A camera is bolted to a survey boat's hatch lid, which is only 3 mm of ASA plastic. This part lies under the lid and keeps the joint tight.

Measured from the camera's axis:
- Four M3 screws on a 70 mm square pass up through this part and the lid. Under each head is a sealing washer 7.5 mm across.
- Above the lid, an O-ring of 2 mm cord, about 112 mm in mean diameter, seals the camera's foot, which is 122 mm across. Squeezed by 0.4 mm, it pushes the lid down with up to about 2 N per mm.
- The squeeze may drop by no more than 0.1 mm between screws.
- A cable grommet 14 mm across sits in the lid at 36 mm.
- Damp air inside the boat; 150 a year.

Between screws 70 mm apart the O-ring would push the thin lid away and open the seal. Counted as a strip 17 mm wide and 78 mm long, held at both ends, the lid alone would give by about 2 mm.

A ring of 4 mm aluminium under the same load gives by about 0.03 mm, so the 0.4 mm squeeze holds. It is cut from sheet and tumbled, with no bends and no tool.

Its outside is 122 mm, like the camera's foot, so it backs the whole O-ring. Its bore is 88 mm, which clears the cable grommet by 1 mm and still carries the sealing washers fully. The four holes are 3.4 mm.

CAD program (CadQuery, mm):

```python
"""Camera backing."""

import cadquery as cq

CAMERA_SCREWS = 70
CAMERA_BACKING, CAMERA_BACKING_T = (44, 61), 4  # the radii of the ring that keeps the lid flat under the base's O-ring

result = (
    cq.Workplane("XY")
    .circle(CAMERA_BACKING[1])
    .circle(CAMERA_BACKING[0])
    .extrude(CAMERA_BACKING_T)
    .cut(
        cq.Workplane("XY")
        .rarray(CAMERA_SCREWS, CAMERA_SCREWS, 2, 2)
        .circle(1.7)
        .extrude(CAMERA_BACKING_T)
    )
)
```
